A robot's side brush swings out into corners on an arm that also houses its gears. Design the arm's lower half. 200,000 a year.

Pivot axis at (0, 0), x toward the brush spindle, heights above the floor, mm.

- Pivot: chassis hole of 7.2 diameter, z 17 to 20.9; the arm rests on the boss round it.
- Spindle at (45, 0) in a sintered bush 4 x 8 x 4. The brush below it has a cup of 8.7 inner radius, rim at z 17; hair must stay out.
- Gears on 2 x 11.8 pins at (11.5, 7.6), (17, -5) and (29.7, -8.6), starting at z 21.2, 20 and 20. Largest radii about 11.4, 11.4 and 9.4; the spindle's gear about 9.8.
- A cover closes the top at z 29.6, with 2.2 screws from below at (26.8, 5) and (-8, -5.5). It carries the motor over the pivot and, round it, a journal of 23.6 diameter, the arm's upper bearing.
- Swing pinion: module 0.8, 14 teeth shifted out by 0.3 modules, 21.6 behind the pivot, from z 26.4 up. The arm turns 40 degrees, which takes the pinion from 164 to 204 degrees round the pivot, counted from x. Its clutch slips at 0.17 N m.
- Wet floors and knocks.

The arm is gearbox, pivot and swing gear in one, so it needs a tough plastic that also wears well: PA6, moulded as a tub with 1.4 mm walls and floor.

The outline follows the gears and bends with them toward the idler at (29.7, -8.6). A hollow stub of 7 mm diameter below the tail is the lower pivot.

A toothed sector of module 0.8, cut from a 40-tooth gear, is moulded on the outside at the rim. It is 4 mm high, and 3.2 mm of that meets the pinion. When the clutch slips, the tooth force is 170 / 5.6 = 30 N, or about 34 MPa with a form factor of 0.35.

A neck under the spindle holds the bush. It ends at z 16.6, 0.4 mm inside the brush's cup, so hair has to turn a corner to reach the shaft. A ring groove cores it out to keep the wall even.

Blind bosses catch the pins at the foot. Where the tub's walls meet its floor and each other, the corners are rounded at 0.7 mm. Knocks could start a crack at a sharp root of the pivot stub, so that has a radius of 0.4 mm. The chassis hole leaves the stub only 0.1 mm all round, and the radius would ride on its edge. The chassis's designer is therefore asked for a chamfer of 0.5 mm on the hole's upper edge.

CAD program (FreeCAD, mm):

```python
"""Brush arm."""

import math
import FreeCAD as App
import Part
from FreeCAD import Vector

DRAFT = 0.6  # on walls over 3 deep; the teeth and the bores for bush and pins have none
CASE = 1.4  # gearbox walls
CASE_CORNER = CASE / 2
RIB_CORNER = 0.6
PRESS = 0.04  # interference in plastic; each such fit also has a knurl, groove or bead, or is shut in by its neighbours
PUSH = 0.02
SMALL_CLEAR = 2.4
SHIFT, BACKLASH = 0.3, 0.16  # in modules
FINE = 0.5
MEDIUM = 0.8
PINION = 11
WHEEL = 44
IDLER = 22
SECTOR_TEETH = 40
FINE_STEP = FINE * (PINION + WHEEL) / 2
IDLER_STEP, SPINDLE_STEP = MEDIUM * (PINION + IDLER) / 2, MEDIUM * IDLER
LAYERS = (1.7, 4.6, 7.5)  # where each wheel begins, from the motor's face
WHEEL_FACE = 2.5
PINION_FACE = 4
BOX_DEPTH = 11.3
SPINDLE_GATE = 7
GATE_GROOVE = (2, 0.4)  # width and depth of the groove in which a gate's vestige runs free
GEAR_PIN = 2
PIN_FLOOR = 0.6
BRUSH_PIN_Z = (20, 21.2)
STUB_R = 3.5
SPINDLE_D = 4
BRUSH_HUB, BRUSH_PIVOT, BRUSH_SWING = (102, -107), (104, -62), (-26, 14)  # spindle and pivot in the robot's own frame, and the arm's swing in degrees
BRUSH_FOOT = 21
BRUSH_RIM = 29.6
BRUSH_FACE = BRUSH_FOOT + CASE + BOX_DEPTH
BRUSH_SECOND, BRUSH_SCREWS, BRUSH_SWING_ANGLE = (17, -5), [(26.8, 5), (-8, -5.5)], 85
TAIL_R = 14.5


def polar(r, angle, about=(0, 0)):
    return (about[0] + r * math.cos(math.radians(angle)), about[1] + r * math.sin(math.radians(angle)))


def heading(a, b):
    return math.degrees(math.atan2(b[1] - a[1], b[0] - a[0]))


def apex(a, ra, b, rb, side):
    """The point ra from a and rb from b, to the left (1) or right (-1) of the line from a to b."""
    d = math.dist(a, b)
    return polar(ra, heading(a, b) + side * math.degrees(math.acos((ra * ra + d * d - rb * rb) / (2 * ra * d))), a)


def outline(points, z):
    """A closed outline at z through corners (x, y); a list [x, y] is a point on an arc between its neighbours."""
    edges = []
    for k, p in enumerate(points):
        if not isinstance(p, list):
            q = points[(k + 1) % len(points)]
            if isinstance(q, list):
                end = points[(k + 2) % len(points)]
                edges.append(Part.Arc(Vector(*p, z), Vector(*q, z), Vector(*end, z)).toShape())
            else:
                edges.append(Part.LineSegment(Vector(*p, z), Vector(*q, z)).toShape())
    return Part.Wire(edges)


def belt(wheels, more, z):
    """The outline of a belt laid anticlockwise round circles (centre, radius), each larger by more."""
    wheels = [(c, r + more) for c, r in wheels]
    ways = [heading(a, b) - math.degrees(math.acos((ra - rb) / math.dist(a, b))) for (a, ra), (b, rb) in zip(wheels, wheels[1:] + wheels[:1])]
    points = []
    for k, (c, r) in enumerate(wheels):
        start, sweep = ways[k - 1], (ways[k] - ways[k - 1]) % 360
        points += [polar(r, start, c), list(polar(r, start + sweep / 2, c)), polar(r, start + sweep, c)]
    return outline(points, z)


def disc(r, z0, z1, at=(0, 0), draft=None):
    """The prism of a disc that has its size at z0 and narrows toward z1."""
    depth = abs(z1 - z0)
    if draft is None:
        draft = DRAFT if depth > 3.001 else 0
    foot, way = Vector(*at, z0), Vector(0, 0, z1 - z0)
    if draft:
        return Part.makeCone(r, r - depth * math.tan(math.radians(draft)), depth, foot, way)
    return Part.makeCylinder(r, depth, foot, way)


def ring(r0, r1, z0, z1, at, draft):
    return disc(r1, z0, z1, at, draft).cut(disc(r0, z0, z1, at, -draft))


def rounded(solid, r, open_end):
    """The solid with all its sharp edges rounded, but for those that lie at this height."""
    sharp = []
    for edge in solid.Edges:
        middle = edge.valueAt((edge.FirstParameter + edge.LastParameter) / 2)
        if abs(middle.z - open_end) < 0.01:
            continue
        sides = [f for f in solid.Faces if any(e.isSame(edge) for e in f.Edges)]
        normals = [f.normalAt(*f.Surface.parameter(middle)) for f in sides]
        if normals[0].cross(normals[-1]).Length > math.sin(math.radians(5)):
            sharp.append(edge)
    return solid.makeFillet(r, sharp)


def root_fillet(wall, z, r, at=(0, 0)):
    """A fillet round a wall of this radius, which hangs from a face at z. Its toes lie just inside wall and face."""
    lean = math.radians(3)
    middle = wall - r * math.tan(lean) + r / math.cos(lean)
    centre = Vector(*at, z + 0.02 - r)
    return Part.makeCylinder(middle, 2 * r, centre).cut(Part.makeTorus(middle, r, centre))


def holes(d, places, z0, z1):
    return [disc(d / 2, z0, z1, at, 0) for at in places]


def lead_in(d, at, z, size=0.3):
    """Chamfers the mouth of a hole that runs up from z."""
    return Part.makeCone(d / 2 + size, d / 2 - 0.1, size + 0.1, Vector(*at, z))


BRUSH_LENGTH, BRUSH_ANGLE = math.dist(BRUSH_PIVOT, BRUSH_HUB), heading(BRUSH_PIVOT, BRUSH_HUB)
BRUSH_NOSE = (BRUSH_LENGTH, 0)
BRUSH_FIRST = apex((0, 0), FINE_STEP, BRUSH_SECOND, FINE_STEP, 1)
BRUSH_IDLER = apex(BRUSH_SECOND, IDLER_STEP, BRUSH_NOSE, SPINDLE_STEP, -1)


def gate_groove(r, at, z):
    """Sinks the face at z where the vestige of a gear's gate sweeps over it"""
    width, depth = GATE_GROOVE
    return ring(r - width / 2, r + width / 2, z, z - depth, at, 30)


def brush_body(more, z0, z1):
    """Follows the gears, with a bend at the idler."""
    less = abs(z1 - z0) * math.tan(math.radians(DRAFT))
    body = [((0, 0), TAIL_R - CASE), (BRUSH_SECOND, 12.1), (BRUSH_IDLER, 9.9), (BRUSH_FIRST, 11.9)]
    nose = [(BRUSH_IDLER, 9.7), (BRUSH_NOSE, 10.3)]
    parts = [Part.makeLoft([belt(w, more, z0), belt(w, more - less, z1)], True, True) for w in (body, nose)]
    return parts[0].fuse(parts[1]).removeSplitter().Solids[0]


def sector_teeth(first, last, z0, z1):
    """Whole teeth of the swing gear between two angles, involute, 20 degrees."""
    step = 360 / SECTOR_TEETH
    k0, k1 = math.floor(first / step) - 1, math.ceil(last / step) + 1
    start, end = (k0 - 0.5) * step, (k1 + 0.5) * step
    angle = math.radians(20)
    pitch = MEDIUM * SECTOR_TEETH / 2
    base, top, root = pitch * math.cos(angle), pitch + MEDIUM * (1 - SHIFT), pitch - MEDIUM * (1.3 + SHIFT)
    mid = (base + top) / 2

    def involute(a):
        return math.tan(a) - a

    def half(r):
        return math.degrees((math.pi / 2 - 2 * SHIFT * math.tan(angle) - BACKLASH / 2) / SECTOR_TEETH + involute(angle) - involute(math.acos(min(base / r, 1))))

    def flank(a, s):
        return [polar(root, a + s * half(base)), polar(base, a + s * half(base)), list(polar(mid, a + s * half(mid))), polar(top, a + s * half(top))]

    gap = root * math.cos(math.radians(step / 2 - half(base)))  # middle of the flat between two teeth
    points = [polar(gap, start)]
    for k in range(k0, k1 + 1):
        points += flank(k * step, -1) + flank(k * step, 1)[::-1]
    points += [polar(gap, end), polar(TAIL_R - 1, end), list(polar(TAIL_R - 1, (start + end) / 2)), polar(TAIL_R - 1, start)]
    return Part.Face(outline(points, z0)).extrude(Vector(0, 0, z1 - z0))


def brush_sector():
    middle = BRUSH_SWING_ANGLE - BRUSH_ANGLE
    return sector_teeth(middle - BRUSH_SWING[1], middle - BRUSH_SWING[0], BRUSH_RIM - 4, BRUSH_RIM)


NECK_Z = 16.6

floor = BRUSH_FOOT + CASE
arm = brush_body(CASE, BRUSH_RIM, BRUSH_FOOT).fuse(brush_sector())
arm = arm.cut(rounded(brush_body(0, BRUSH_RIM, floor), CASE_CORNER, BRUSH_RIM))
arm = arm.cut(gate_groove(SPINDLE_GATE, BRUSH_NOSE, floor)).removeSplitter()

arm = arm.fuse([
    disc(STUB_R, BRUSH_FOOT, 16.4),  # pivot
    root_fillet(STUB_R - 0.02, BRUSH_FOOT, 0.4),  # a chamfer of 0.5 on the chassis hole clears it
    disc(8.4, BRUSH_FOOT, NECK_Z, BRUSH_NOSE),
    root_fillet(8.38, BRUSH_FOOT, RIB_CORNER, BRUSH_NOSE),
    disc(2.4, floor, BRUSH_FACE - LAYERS[0] - WHEEL_FACE - PINION_FACE - 0.2, BRUSH_FIRST),
    disc(2.2, BRUSH_FOOT, BRUSH_PIN_Z[0] - PIN_FLOOR, BRUSH_SECOND),
    disc(2.2, BRUSH_FOOT, BRUSH_PIN_Z[0] - PIN_FLOOR, BRUSH_IDLER),
    disc(2.2, BRUSH_FOOT, BRUSH_PIN_Z[1] - PIN_FLOOR, BRUSH_FIRST),
]).removeSplitter()

arm = arm.cut(disc(STUB_R - CASE, floor, 17.8))
relief = ring(5.35, 7.05, NECK_Z, BRUSH_FOOT, BRUSH_NOSE, DRAFT)
arm = arm.cut(relief.makeFillet(RIB_CORNER, [e for e in relief.Edges if e.BoundBox.ZMin > BRUSH_FOOT - 0.01]))
for hole in (
    holes(8 - PRESS, [BRUSH_NOSE], NECK_Z, NECK_Z + 4)  # sintered bush 4 x 8 x 4
    + [lead_in(8, BRUSH_NOSE, NECK_Z)]
    + holes(SPINDLE_D + 0.6, [BRUSH_NOSE], NECK_Z, floor)
    + holes(GEAR_PIN + PUSH, [BRUSH_SECOND, BRUSH_IDLER], BRUSH_PIN_Z[0], BRUSH_RIM)
    + holes(GEAR_PIN + PUSH, [BRUSH_FIRST], BRUSH_PIN_Z[1], BRUSH_RIM)
    + holes(SMALL_CLEAR, BRUSH_SCREWS, BRUSH_FOOT, floor)
):
    arm = arm.cut(hole)

result = arm.removeSplitter()
Part.show(result)
```
